- End fitting at the open, gas-venting mouth of a glass-epoxy fuse tube. It joins the tube to a folding trunnion.
- Datum: the mouth, on the tube's axis; a runs up the tube, b from the axis toward the insulator.
- Tube: 24.8 mm outside, glued in. It must also be locked by two M4 × 8 screws. For these its wall has two dimples, 4.2 mm across and 1.2 mm deep before the point, at a = 16, 45 degrees to either side of the face away from the insulator.
- Trunnion: a 13 mm web on a 6 mm pin at a = 21, b = 28. Its nose supports the ferrule at b = 18, from a = 0 to 8.
- A flipper latches the joint with two hooks, 8.5 to 10.5 mm either side of the middle. They catch at b = 23, from the mouth to 5.5 mm beyond it.
- Thrust along the tube 110 N, of which the hooks see about 46 N together.
- Hot gas, outdoors. 3,000 a year.

Ears, latch fingers and a socket in one small piece make an investment casting in brass, which stands the weather and the short gas blast.

The socket is 36 mm long and 30 mm outside. It is cast at 24 mm and bored to 25 mm, which leaves a 2.5 mm wall and 0.1 mm of glue all round. Two bosses, 45 degrees to either side of the face away from the insulator, give the M4 screws a flat seat and more thread than the wall has. The screws enter the tube's wall and hold it if the glue lets go.

Two ears, 4.1 mm thick and 13.8 mm apart, straddle the web with 0.4 mm a side. A finger on each ear reaches 3.5 mm past the mouth for the hooks. With 23 N each, its root sees only about 13 MPa. Between the ears a block 8 mm long comes down to b = 18 and rests on the trunnion's nose, which sets the straight position.

The part in build123d (millimetres):

```python
"""Lower ferrule.

The origin is the mouth, on the tube's axis; x runs opposite to a, and z opposite to b.
The journal, on which the trunnion swings, lies at x = 10, z = -40."""

from build123d import *

STANDOFF = 264  # insulator's axis to the tube's
PIVOT_Z = 224
TUBE_Z = STANDOFF - PIVOT_Z  # tube's axis, from the journal
TOGGLE_X, TOGGLE_Z = -31, 12  # toggle pin, from the journal: 10 off the line of thrust, so that it folds
BLEND = 0.8
WEB_W = 13
TOGGLE_HOLE = 6.1
ANVIL_X = -10
NOSE_TOP = 22
LATCH_X, LATCH_Z = -6.5, 17  # tip and top of the latch fingers, from the journal; the flipper hooks over them
SEAT_D = 25
CORED_D = SEAT_D - 1
FERRULE_D = 30
FERRULE_L = 36
EAR_R = 7
EAR_W = 22
SIDE_PLAY = 0.4
BLOCK_L = 8
SCREW_X, SCREW_ANGLE, SCREW_SEAT, SCREW_L, BOSS_D = -16, 45, 19.6, 8, 8
HIGH = (Align.CENTER, Align.CENTER, Align.MAX)


def barrel(d, x0, x1):
    """A round along x."""
    return Solid.make_cylinder(d / 2, x1 - x0, Plane.YZ.offset(x0))


FERRULE_SCREWS = [Pos(SCREW_X, 0, 0) * Rot(side * SCREW_ANGLE, 0, 0) * Pos(0, 0, SCREW_SEAT) for side in (1, -1)]
EAR_AT = (TOGGLE_X - ANVIL_X, TOGGLE_Z - TUBE_Z)  # from the tube's mouth


def lower_ferrule_casting():
    tip, top = LATCH_X - ANVIL_X, LATCH_Z - TUBE_Z
    with BuildPart() as ferrule:
        with BuildSketch(Plane.XZ.offset(EAR_W / 2)):  # ear with its latch finger
            SlotCenterPoint((EAR_AT[0], EAR_AT[1] / 2), EAR_AT, 2 * EAR_R)
            Polygon((EAR_AT[0], top - 7), (tip, top - 4.5), (tip, top), (EAR_AT[0], top), align=None)
        extrude(amount=(WEB_W - EAR_W) / 2 + SIDE_PLAY)
        mirror(about=Plane.XZ)
        add(barrel(FERRULE_D, -FERRULE_L, 0))
        fillet(ferrule.edges(Select.NEW), BLEND)
        with Locations(FERRULE_SCREWS):
            Cylinder(BOSS_D / 2, SCREW_L, align=HIGH)
        fillet(ferrule.edges(Select.NEW), BLEND)
        Box(BLOCK_L, WEB_W + 2 * SIDE_PLAY, TUBE_Z - NOSE_TOP, align=(Align.MAX, Align.CENTER, Align.MAX))  # bears on the trunnion's nose
        add(barrel(CORED_D, -FERRULE_L, 0), mode=Mode.SUBTRACT)
    return ferrule.part


with BuildPart() as ferrule:
    add(lower_ferrule_casting())
    add(barrel(SEAT_D, -FERRULE_L, 0), mode=Mode.SUBTRACT)
    with Locations(Plane.XZ), Locations(EAR_AT):
        Hole(TOGGLE_HOLE / 2)
    with Locations(FERRULE_SCREWS):
        Hole(4 / 2, SCREW_SEAT)

result = ferrule.part
```
